In the breakaway joint of a car wash arm, a spring presses a hardened V-shaped cam onto two rollers, which hold the arm's leg in place and let the cam climb when the leg is struck. Each roller turns on a pressed-in bush of 18 mm outside diameter and has 12 mm of width between the bush's flange and the pin's head, play already taken off; the root of the V lies 20.7 mm from the pin's axis, its flanks slope 15°, and as it climbs the cam turns up to 28° about the joint's long axis, square to the pins; it can also lean 8° along the roller's axis. A roller carries 2.1 kN as the cam starts to climb and up to 6 kN at the end of both movements, in damp; 400 a year.

The V fixes the diameter: 2 × 20.7 × cos 15° = 40 mm, so that the roller touches both flanks when seated.

When the cam leans by 8°, a plain cylinder would ride on its edge. The rim is therefore crowned with an 18 mm radius. Over half of the 12 mm width that slopes away to 19.5°, so contact stays on the crown when the cam leans, when it turns, which tilts its flank by 7.0°, and when it does both.

The end of both movements sets the radius. On the loaded roller the two add up: sin 15° × sin 28° × cos 8° + cos 15° × sin 8° = 0.255, or 14.8°. A 36 mm crown would do for either movement alone, but it slopes only to 9.6°, which is 5.2° short, and the 6 kN would fall on the roller's edge. On the 18 mm crown contact lies at most 18 × 0.255 = 4.6 mm from the middle, 1.4 mm inside the edge, and the patch reaches 0.9 mm to each side.

The price is a small contact patch. With 2.2 kN on one flank the peak pressure is about 2.5 GPa, where a 36 mm crown would have 2.0 GPa. With 6 kN it is about 3.5 GPa; either would dent soft stainless. I use stainless 420 hardened to 52 HRC, which also resists the damp; whether the full 6 kN leaves marks is to be tested.

Crown and bore are turned in one chucking. The 18 mm bore is ground after hardening, to seat the bush, with the roller clocked on its crown so that the two run true, and has a 0.5 mm lead-in at one end.

The model, in CadQuery:

```python
"""Knuckle roller. Crowned, so that the cam never rides on its edge, even when it leans and turns at once."""

import math
import cadquery as cq

PIN_BUSH = (18, 12)
ROLLER_D, ROLLER_W, ROLLER_CROWN = 40, 12, 18

ROLLER_EDGE = ROLLER_D / 2 - ROLLER_CROWN + math.sqrt(ROLLER_CROWN ** 2 - ROLLER_W ** 2 / 4)

bore = PIN_BUSH[0]
roller = (
    cq.Workplane("XZ")
    .moveTo(ROLLER_EDGE, 0)
    .threePointArc((ROLLER_D / 2, ROLLER_W / 2), (ROLLER_EDGE, ROLLER_W))
    .lineTo(bore / 2, ROLLER_W)
    .lineTo(bore / 2, 0)
    .close()
    .revolve(360, (0, 0, 0), (0, 1, 0))
    .faces("<Z")
    .edges(cq.selectors.RadiusNthSelector(0))
    .chamfer(0.5)
)

result = roller
```
